Two axes of a robot are each pulled by an endless toothed belt, and this part ties one run of the belt to the moving carriage. z = 0 is the carriage's face, the clamp lying below it; x runs along the belt.

What it must do:
- Hold a 15 mm wide belt of 3 mm pitch, centred at z −10. Its smooth back is at y −8.55 and its tooth side at y −7.25; the band is 1.3 mm thick.
- Pass on 150 N along the belt.
- House a grooved pad, 4 mm thick with seven grooves, and press it against the teeth with about 500 N. It needs 0.4 mm of play to go in. Its back has two dimples for the screws that press it, 3.2 mm wide and 1 mm deep, at x ±3.5, z −10.
- Take two M3 screws that come through the carriage at x ±7.5, y 0.
- Clear the returning run, whose teeth start at y 6.1, and a fixed wall at z −21.

800 a year.

The belt is endless and can't be threaded through, so the clamp is a channel that is open towards the carriage: the belt is laid in and the carriage closes it. The channel is 5.7 mm wide, for 1.3 mm of belt, 4 mm of pad and 0.4 mm of play, and 18 mm deep.

The pad's grooves carry the pull; 150 N over seven teeth is 21 N each. Two M3 set screws keep the teeth seated and, with their tips in the pad's dimples, hold the pad in the open-ended channel against that pull, at most 75 N each. At 0.15 N m each presses with about 0.15/(0.2 × 0.003) = 250 N.

That force tries to open the channel. The wall at z −21 leaves room for a floor only 2 mm thick. It bends with 500 × 9 = 4,500 N mm on 22 × 2²/6 = 14.7 mm³, or about 307 MPa. 6061 would yield at some 275 MPa, so the clamp is milled from 7075.

The thick side, 6.85 mm, holds the set screws' threads. The length of 22 mm covers seven teeth and ends short of the next.

The part in OpenSCAD (millimetres):

```openscad
// Belt clamp. A channel round one run of the belt; z = 0 lies on the carriage.

$fn = 96;
eps = 0.01;

M = 3;
PITCH = 0.5;
TOOTH_PITCH = 3;
PULLEY_D = 14.5;
BELT_T = 1.3;
WHEEL_Z = 7;
WHEEL_H = 18;
CARRIER_Z = 26;
CLAMP_Y = [-11, 4];
CLAMP_H = 20;
CLAMP_SCREWS = [-7.5, 7.5];
PAD_T = 4;
PAD_H = 18;
PAD_PLAY = 0.4;
PAD_SCREWS = [-3.5, 3.5];
GROOVES = 7;
GROOVE_W = 2;
CLAMP_L = (GROOVES + 1) * TOOTH_PITCH - GROOVE_W;  // it ends short of the next tooth on each side

CHANNEL_Y = PAD_T + PAD_PLAY - PULLEY_D / 2;

back = -PULLEY_D / 2 - BELT_T;
middle = WHEEL_Z + WHEEL_H / 2 - CARRIER_Z;

// A blind hole down from z = 0: the thread, then the core drill and its point.
module tapped(m, depth) {
    core = m - PITCH;
    end = depth + 2 * PITCH;
    rotate_extrude()
        polygon([
            [0, eps], [m / 2, eps], [m / 2, -depth],
            [core / 2, -depth], [core / 2, -end], [0, -end - 0.3 * core]
        ]);
}

difference() {
    translate([-CLAMP_L / 2, CLAMP_Y[0], -CLAMP_H])
        cube([CLAMP_L, CLAMP_Y[1] - CLAMP_Y[0], CLAMP_H]);

    // channel for the belt and the pad
    translate([-CLAMP_L / 2 - eps, back, -PAD_H])
        cube([CLAMP_L + 2 * eps, CHANNEL_Y - back, PAD_H + eps]);

    for (x = CLAMP_SCREWS)
        translate([x, 0, 0])
            tapped(M, 7);

    // the pad's screws go through the wall into the channel
    for (x = PAD_SCREWS)
        translate([x, CLAMP_Y[1] + eps, middle])
            rotate([90, 0, 0])
                cylinder(d = M, h = CLAMP_Y[1] - CHANNEL_Y + 2 * eps);
}
```
